A shower drain's channel is levelled after its sump has been fixed, so its steel neck slides up and down through the sump's lid, and this part closes the gap against water and sewer gas. Both are ovals with end centres 166 mm apart. The lid's opening is 44.2 mm wide in a 2.5 mm polypropylene plate; the neck is 40.8 mm wide, with a rounded lower edge, and enters from above. It slides through up to 22 mm by hand force. At its lowest, the neck's flange is 4 mm above the lid. Water reaches 60 °C, briefly 93 °C, when the lid's opening grows by 1.0 mm at each end. Yearly need: 30,000.

The gap between neck and lid is only 1.7 mm a side, yet it changes by 1.0 mm at the ends in hot water. A squeezed ring would either drag hard or lose contact, so a bending lip does the sealing. It reaches 5 mm below the lid's underside, thins to 0.8 mm, and overlaps the neck by 2.2 mm. With the neck centred, 1.2 mm of overlap is left at 93 °C. With the neck over by its 0.4 mm of play, 0.8 mm is left at one end, and the rubber's lasting set takes part of that: at a quarter of the 1.8 mm bend there, 0.45 mm. An aged lip thus still overlaps the neck by 0.35 mm in the hottest water. With an overlap of 1.5 mm only 0.1 mm would be left at that end, and a set of 0.3 mm would stand the lip 0.2 mm off the neck. The larger overlap raises the drag from some 20 N to some 30 N, still within hand force.

The part is compression-moulded EPDM, which stands hot water and waste. A groove 2.0 mm high grips the 2.5 mm lid, so it needs no glue. Inside the opening a 1.3 mm web, backed by the lid, guides the neck with 0.4 mm of play a side, so that the lip is not asked to centre it. Above, a cone 2 mm wide and 2 mm high leads the neck in. The top stands 2 mm above the lid and stays clear of the neck's flange.

CAD program (CadQuery, mm):

```python
"""Neck seal. Its groove nips the lid's edge. A cone leads the neck in, the web that the lid backs centres it,
and it slides past the lip with some 30 N; drawn unsqueezed."""

import cadquery as cq

WALL = 2.5
SPAN = 166
SHEET = 0.91
NECK_BORE = 39
NECK_PLAY, SEAL_WEB, SEAL_LAP, SEAL_FLANGE, SEAL_NIP = 0.4, 1.3, 3, 2, 0.25
LIP_H, LIP_TIP, LIP_SQUEEZE = 5, 0.8, 2.2  # the lip follows the neck through its play and the lid's growth in hot water, also once the rubber has set
NECK_R = NECK_BORE / 2 + SHEET
LID_HOLE = NECK_R + NECK_PLAY + SEAL_WEB


def oval(points, span=SPAN):
    """A section of (half width, z) points, run round an oval."""
    side = cq.Workplane("YZ").polyline(points).close().extrude(span / 2, both=True)
    end = (
        cq.Workplane("YZ", origin=(span / 2, 0, 0))
        .polyline(points)
        .close()
        .revolve(180, (0, 0, 0), (0, -1, 0))
    )
    return side.union(end).union(side.mirror("XZ")).union(end.mirror("YZ"))


guide, tip, lap, top = NECK_R + NECK_PLAY, NECK_R - LIP_SQUEEZE, LID_HOLE + SEAL_LAP, WALL + SEAL_FLANGE
seal = oval([(guide, 0), (tip, -LIP_H), (tip + LIP_TIP, -LIP_H), (LID_HOLE - 0.5, -SEAL_WEB), (lap, -LIP_TIP), (lap, SEAL_NIP), (LID_HOLE, SEAL_NIP),
             (LID_HOLE, WALL - SEAL_NIP), (lap, WALL - SEAL_NIP), (lap, top), (guide + SEAL_FLANGE, top), (guide, WALL)])

result = seal
```
